- Keeps a track wheel from sliding off its axle stub on a pool robot.
- Stub end: 23.1 mm outside, hollow to 18.8 mm. Inside, a central boss about 7.3 mm across takes a 4.2 mm screw with an 8 mm head. Four ribs, about 1.4 mm wide and at 45° to the vertical, join boss and wall; they end 0.4 mm below the stub's end.
- Wheel hub: acetal, bore 28.8 mm, outside 34.4 mm, its face 0.3 mm short of the stub's end. It turns at 27 rpm on a fixed HDPE bush, which fills the gap to the stub and ends level with it.
- The wheel may push outward with 60 N, and its rubbing must not loosen the screw.
- Room: 9 mm beyond the stub's end, screw head included.
- Pool water, no grease. 400,000 a year.

A disc is enough, as long as it can't turn with the wheel and work the screw loose. So its back carries a ring 18.5 mm across and 2.5 mm deep that fits inside the hollow stub, with four slots about 1.9 mm wide that drop over the ribs. The ribs take the friction and the screw only clamps.

The disc is 36 mm across, to cover the whole hub face, and 2.5 mm thick. It seats on the stub's end, which leaves the wheel its 0.3 mm of play. If the screw head alone held it, 60 N at 12 mm from the head's edge would bend a section 25 mm round and 2.5 mm thick: about 28 MPa, half of the 55 MPa or so at which unfilled PBT yields.

The disc is of unfilled PBT because the hub is acetal: dry acetal squeaks and wears fast against itself, while PBT runs on it without grease. It is moulded, parted round the rim, with a 4.5 mm hole for the screw.

The part in CadQuery (millimetres):

```python
"""Retainer."""

import cadquery as cq

DRAFT = 0.7

body = (
    cq.Workplane("XZ")
    .polyline([(2.25, 0), (7, 0), (7.1, -2.5), (8.8, -2.5), (9.25, -2), (9.25, 0), (18, 0), (18, 2), (17.5, 2.5), (2.25, 2.5)])
    .close()
    .revolve(360, (0, 0, 0), (0, 1, 0))
)

slots = (
    cq.Workplane("XY", origin=(0, 0, -3))
    .polarArray(8, 45, 360, 4)
    .rect(4, 1.9)
    .extrude(3, taper=DRAFT)
)

result = body.cut(slots)
```
